The sliding arm of a laboratory sampler is a square profile, 60 by 60 mm with 2.5 mm bevels, and this piece closes its rear end, where people can brush against it. Measured from the profile's axis, four M3 threads, 14.5 mm deep, stand at 25.5 mm each way; inside, a rubber buffer 8 mm across is glued on, 4.5 mm to the left (seen from the front) and 8 mm up, and stops the arm at the end of its stroke. If the arm runs into it at full speed, 3.5 kg at 0.25 m/s stopped in 2 mm gives about 110 N; 800 a year.

It is a lid that also takes a blow. The outline repeats the profile, bevels included, so that no edge stands out at the joint. The inner face stays flat, for the buffer's glue and for a tight seat on the sawn end.

I mill it from 6061, 7 mm thick. Taken as a strip on the 51 mm between screws, 110 N bends it with 110 x 51 / 4 = 1,400 N mm. On 60 x 7² / 6 = 490 mm³ that is 3 MPa, so the thickness is more than the blow asks for.

The four M3 holes are countersunk and the heads lie flush. With 20 mm screws, 13 mm reach into the profile's threads. The outer edges have a 0.8 mm chamfer, since hands and sleeves pass here, and the piece is painted like the arm.

The part in CadQuery (millimetres):

```python
"""Arm rear cover."""

import cadquery as cq

CLEAR = {2.5: 2.9, 3: 3.4, 4: 4.5, 5: 5.5}
ARM_W = 60
ARM_BEVEL = 2.5
ARM_REAR_T = 7
ARM_PORTS = [(x, z) for x in (-25.5, 25.5) for z in (-25.5, 25.5)]


def sink(body, level, points, m):
    """Clearance hole, countersunk for ISO 10642."""
    return (
        body.copyWorkplane(cq.Workplane("ZX", origin=(0, level, 0)))
        .pushPoints([(z, x) for x, z in points])
        .cskHole(CLEAR[m], 2.25 * m, 90)
    )


cover = (
    cq.Workplane("XY")
    .box(ARM_W, ARM_REAR_T, ARM_W, centered=(True, False, True))
    .edges("|Y")
    .chamfer(ARM_BEVEL)
    .faces(">Y")
    .edges()
    .chamfer(0.8)
)
cover = sink(cover, ARM_REAR_T, ARM_PORTS, 3)

result = cover
```
